Things laid in the open tray on top of a nightstand must not fall down behind it. The piece that prevents this spans 400 mm between the two side walls, stands on the tray floor and ties the walls' rear corners together. From each wall a connector bolt with a 7.6 mm shank reaches 34 mm inwards, 22 mm above the tray floor, and a 6 mm dowel projects 18 mm, 54 mm above it. Both are 10.5 mm forward of the walls' rear edges. The walls end 78 mm above the floor. A removable shelf has its rear edge 19 mm forward of the same rear edges. No weight rests on the piece; it only takes the push of objects slid against it. Its front and top are seen, its rear faces the room's wall. Yearly need: 3,000.

The load is light, so the fittings settle the thickness. A 15 mm cam connector needs a bore 12.5 deep, and 15 mm faced MDF leaves 2.5 mm behind it. Centred on the bolts, the board lies 3 to 18 mm from the rear edges, which keeps it 1 mm clear of the shelf.

The cams sit 34 mm from each end and open to the rear, where nobody sees them. One cam and one dowel at each end are enough: the bolt draws the joint shut, and the dowel, 32 mm higher, stops the rail turning about it. The bolt passages are 8 mm and the dowel holes 6 mm by 19 deep, all on the board's middle.

The board is 77 mm high. A 1 mm edge strip on top brings it level with the walls at 78. It is sawn, routed on one face and drilled in the ends.

The part in FreeCAD (millimetres):

```python
"""Back rail, lying down: y is the height above the tray floor, and z points to the rear.

Its rear face, on z = 0, stands 3 mm forward of the walls' rear edges.
"""

import FreeCAD as App
import Part
from FreeCAD import Vector

WIDTH = 430
HEIGHT = 550
BOARD, BAND = 15, 1
LEG_H = 137
BODY_H = HEIGHT - LEG_H
INNER = WIDTH - 2 * BOARD
OPENING = 305
TRAY_Z = OPENING + 2 * BOARD
RAIL_H = BODY_H - TRAY_Z
CAM_D = 15
CAM_DEPTH = 12.5
CAM_EDGE = 34
BOLT_PASSAGE = 8
DOWEL_D = 6
EDGE_DEPTH = 19
RAIL_CAM_Z, RAIL_DOWEL_Z = 22, 54
HANDS = (1, -1)


def cam_bores(ys):
    return [(hand * (INNER / 2 - CAM_EDGE), y) for hand in HANDS for y in ys]


def bore_edges(panel, length, ys, d, depth):
    """Holes in a panel's end edges."""
    for hand in HANDS:
        for y in ys:
            start = Vector(hand * length / 2, y, -BOARD / 2)
            panel = panel.cut(Part.makeCylinder(d / 2, depth, start, Vector(-hand, 0, 0)))
    return panel


length_y = RAIL_H - BAND
cam_ys = [RAIL_CAM_Z]
dowel_ys = [RAIL_DOWEL_Z]

panel = Part.makeBox(INNER, length_y, BOARD, Vector(-INNER / 2, 0, -BOARD))
for x, y in cam_bores(cam_ys):
    panel = panel.cut(Part.makeCylinder(CAM_D / 2, CAM_DEPTH, Vector(x, y, -CAM_DEPTH)))
panel = bore_edges(panel, INNER, cam_ys, BOLT_PASSAGE, CAM_EDGE)
panel = bore_edges(panel, INNER, dowel_ys, DOWEL_D, EDGE_DEPTH)

result = panel
Part.show(result)
```
